- Ends a submersible's stern cone and holds the propeller shaft's rear bearing.
- Datum: the cone's cut end; distances run aft.
- Cone: 25° a side, 2.66 mm sheet, with a 116.5 mm hole. The piece is welded into it.
- A fixed tube from the hull, 48 mm across, enters from ahead and ends at 32 mm. It carries a 45 x 2 mm O-ring, 14 mm from its end, which must seal the tank's air. It slides a little along the axis as the boat dives.
- Shaft: 25.4 mm, turning at 1,000 rpm.
- Bearing bush: 38 mm outside, 60 mm long, flange 50 x 3 mm, held by an M6 set screw. It needs seawater from ahead.
- Six 15.9 mm guard struts are welded on at 118 mm, none at the top.
- The propeller's hub starts at 153 mm.
- One a year, always in seawater.

This part joins a thin cone, a sliding tube and a wet bearing on one axis, so it is turned from one bar. Stainless 316 suits an O-ring seat and a bearing seat that stay wet and can't be painted.

An 8 mm spigot of about 116 mm enters the cone. The outside carries on at 25° down to 60 mm, which leaves a cylinder for the struts. It ends at 143 mm, so with the bush's flange there are 7 mm to the propeller.

The front bore is 48.2 mm and runs to 45 mm, which gives the tube 13 mm of room behind its end. A vertical 8 mm cross hole at 39 mm, behind the O-ring, floods and drains the space and feeds the bush. A 30 mm bore then clears the shaft.

The bush's seat is 61 mm deep, in a wall of 11 mm that takes the M6 screw from the top. Welding can distort it, so that seat is honed and the screw hole tapped afterwards.

CAD program (build123d, mm):

```python
"""Tail piece. It is welded into the cone, and slides on over the stern tube, which floods and drains through its cross hole"""

import math
from build123d import *

FIT_UP = 0.15  # a side, round whatever is welded into a hole
HULL_R = 533.4
AFT_X = 2990
KNUCKLE_R = 181
CONE_LAP = 0.1
STERN_ANGLE, STERN_END = 25, 4052
STERN_T = 2.66  # light, so that the boat floats level
TAIL_SPIGOT, TAIL_D, TAIL_END = 8, 60, 4195
CROSS_PIN = 8
KNOB_D = 110
CARRIER_BORE = 30
SLIP_SEAT = 48.2
SLIP_END = 32
SLIP_ROOM = 13
DRAIN_D = 8
BUSH_D = 38
BUSH_L = 60
BUSH_SCREW_AT = 25
Y = Vector(0, 1, 0)
Z = Vector(0, 0, 1)
LOW = (Align.CENTER, Align.CENTER, Align.MIN)


def sin(a):
    return math.sin(math.radians(a))


def cos(a):
    return math.cos(math.radians(a))


def tan(a):
    return math.tan(math.radians(a))


def frame(origin, z, x):
    return Location(Plane(origin, x_dir=x, z_dir=z))


def up(z):
    return Pos(0, 0, z)


def lap(angle, t):
    """Where a cone's outside ends on a head's knuckle: distance from the parallel body, and radius."""
    r = KNUCKLE_R + CONE_LAP + t
    return r * sin(angle), HULL_R - KNUCKLE_R + r * cos(angle)


STERN_START = AFT_X + lap(STERN_ANGLE, STERN_T)[0]
STERN_APEX = STERN_START + lap(STERN_ANGLE, STERN_T)[1] / tan(STERN_ANGLE)


def stern_r(x, off=0):
    return (STERN_APEX - x) * tan(STERN_ANGLE) + off / cos(STERN_ANGLE)


def drum(d, z0, z1, mode=Mode.ADD):
    with Locations((0, 0, z0)):
        Cylinder(d / 2, z1 - z0, align=LOW, mode=mode)


def bore(d, z0, z1):
    drum(d, z0, z1, Mode.SUBTRACT)


def pierce(places, d, z0, z1):
    with Locations(*places):
        bore(d, z0, z1)


def cross_hole(z, d=CROSS_PIN):
    pierce([up(z) * Rot(90, 0, 0)], d, -KNOB_D, KNOB_D)


def lead_in(part, size, *rims):
    """Chamfers the round edges given as (diameter, height)."""
    circles = part.edges().filter_by(GeomType.CIRCLE)
    chamfer([e for e in circles for d, z in rims if abs(2 * e.radius - d) < 1e-3 and (e.arc_center - Z * z).length < 1e-3], size)


STERN_HOLE_R = stern_r(STERN_END - STERN_T, -STERN_T)
TAIL_L = TAIL_END - STERN_END
BUSH_SCREW = frame((0, TAIL_D / 2, TAIL_L - BUSH_SCREW_AT), Y, Z)
TAIL_SPIGOT_D, DRAIN_Z = round(2 * (STERN_HOLE_R - FIT_UP), 1), SLIP_END + SLIP_ROOM - DRAIN_D / 2 - 2

spigot = TAIL_SPIGOT_D
shoulder = (stern_r(STERN_END) - spigot / 2) / tan(STERN_ANGLE)
with BuildPart() as tail:
    with Locations(up(shoulder)):
        Cone(spigot / 2, TAIL_D / 2, (spigot - TAIL_D) / 2 / tan(STERN_ANGLE), align=LOW)
    drum(TAIL_D, 0, TAIL_L)
    drum(spigot, -TAIL_SPIGOT, shoulder)
    bore(SLIP_SEAT, -TAIL_SPIGOT, SLIP_END + SLIP_ROOM)
    bore(CARRIER_BORE, 0, TAIL_L)
    bore(BUSH_D, TAIL_L - BUSH_L - 1, TAIL_L)
    lead_in(tail, 1, (spigot, -TAIL_SPIGOT), (TAIL_D, TAIL_L), (BUSH_D, TAIL_L), (SLIP_SEAT, -TAIL_SPIGOT))
    cross_hole(DRAIN_Z, DRAIN_D)
    pierce([BUSH_SCREW], 6, -TAIL_D / 2, 1)  # tapped

result = tail.part
```
